- Connects a turning crank to a rocker that swings a toy robot's arms through 80°.
- Datum: the crank's axis. The rocker's axis is parallel and 19.22 away.
- The crank pin runs on a radius of 7.71, the rocker pin on 12. Up and down strokes should take equal time.
- Both pins have a steel collar 3.2 across and 2.7 long, between the lever's face and a head of 4.8.
- In the rod's plane, a ring of clutch jaws 13 across surrounds the rocker's axis. The rod must clear it through the whole turn.
- Load: up to 37 N, push and pull, when both arms are held. 41 to 56 turns a minute.
- Greased. 100,000 a year.

For equal strokes, both dead centres must lie on one line through the crank's axis. That line passes the rocker's axis at 12 × cos 40° = 9.19, so the rod's length is √(19.22² - 9.19²) = 16.88.

During the turn the rod's centreline comes within 8.18 of the rocker's axis, while the jaws reach 6.5. A shank as wide as the eyes would strike them. At 2 mm wide it clears by 0.7. It is 2.5 thick, so 37 N on about 4.9 mm² gives 7.6 MPa, low for acetal.

The eyes are 6.4 across with bores of 3.4. That leaves 1.5 mm of wall, and 0.2 of clearance on each collar. The rod's 2.5 thickness leaves 0.2 of side play under the pin's head.

Moulded acetal runs on the steel collars without bushes. Both eyes are alike, so the rod can go in either end first.

The part in FreeCAD (millimetres):

```python
"""Arm rod.

The origin is not the crank's axis but the centre of the crank pin's eye, on the face toward the levers. X runs to the rocker pin's eye, Z toward the pins' heads.
"""

import math
import FreeCAD as App
import Part
from FreeCAD import Vector

CORE_DRAFT = 0.6
SHOULDER_Z = 204
STROKE = 80
HIP_Y = -6
HIP_Z = 130
LEG_LEVER = 29
RUN = 0.2


def polar(length, angle, origin=(0, 0)):
    return (origin[0] + length * math.cos(math.radians(angle)), origin[1] + length * math.sin(math.radians(angle)))


def lean(angle):
    return math.tan(math.radians(angle))


OUT_MODULE = 0.7
PINION_TEETH = 9
ARM_TEETH = 36
LEG_TEETH = 26
LEG_CRANK = (HIP_Y, HIP_Z + LEG_LEVER)
TO_THIRD = 95
TO_ARM = 96
THIRD = polar(OUT_MODULE * (PINION_TEETH + LEG_TEETH) / 2, TO_THIRD, LEG_CRANK)
ARM_CRANK = polar(OUT_MODULE * (PINION_TEETH + ARM_TEETH) / 2, TO_ARM, THIRD)
SHOULDER = (0, SHOULDER_Z)
LINK_COLLAR_D = 3.2
ROCKER, ROD_T, ROD_W = 12, 2.5, 2  # the rod's slim shank passes the rocker's jaws
SHAFT_GAP, CHORD = math.dist(ARM_CRANK, SHOULDER), ROCKER * math.cos(math.radians(STROKE / 2))
ROD = math.sqrt(SHAFT_GAP**2 - CHORD**2)


def outline(u0, u1, v0, v1, h=0, by=0):
    """A closed rectangular wire at height h, with its sides moved inward by `by`."""
    u0, u1, v0, v1 = u0 + by, u1 - by, v0 + by, v1 - by
    return Part.makePolygon([Vector(u0, v0, h), Vector(u1, v0, h), Vector(u1, v1, h), Vector(u0, v1, h), Vector(u0, v0, h)])


def peg(at, d, start, end, draft=CORE_DRAFT):
    """A round boss, d across at height `start`, that narrows toward `end`."""
    other = d - 2 * (end - start) * lean(draft)
    return Part.makeCone(d / 2, other / 2, end - start, Vector(*at, start))


length = ROD
thick = ROD_T
shank = ROD_W
eyes = [(6.4, LINK_COLLAR_D + RUN, ROD_T)] * 2

link = Part.makeLoft([
    outline(0, length, -shank / 2, shank / 2),
    outline(0, length, -shank / 2, shank / 2, thick, thick * lean(CORE_DRAFT)),
], True, True)
for u, (outside, bore, high) in zip((0, length), eyes):
    link = link.fuse(peg((u, 0), outside, 0, high))
    link = link.cut(Part.makeCylinder(bore / 2, high + 2, Vector(u, 0, -1)))

result = link.removeSplitter()
Part.show(result)
```
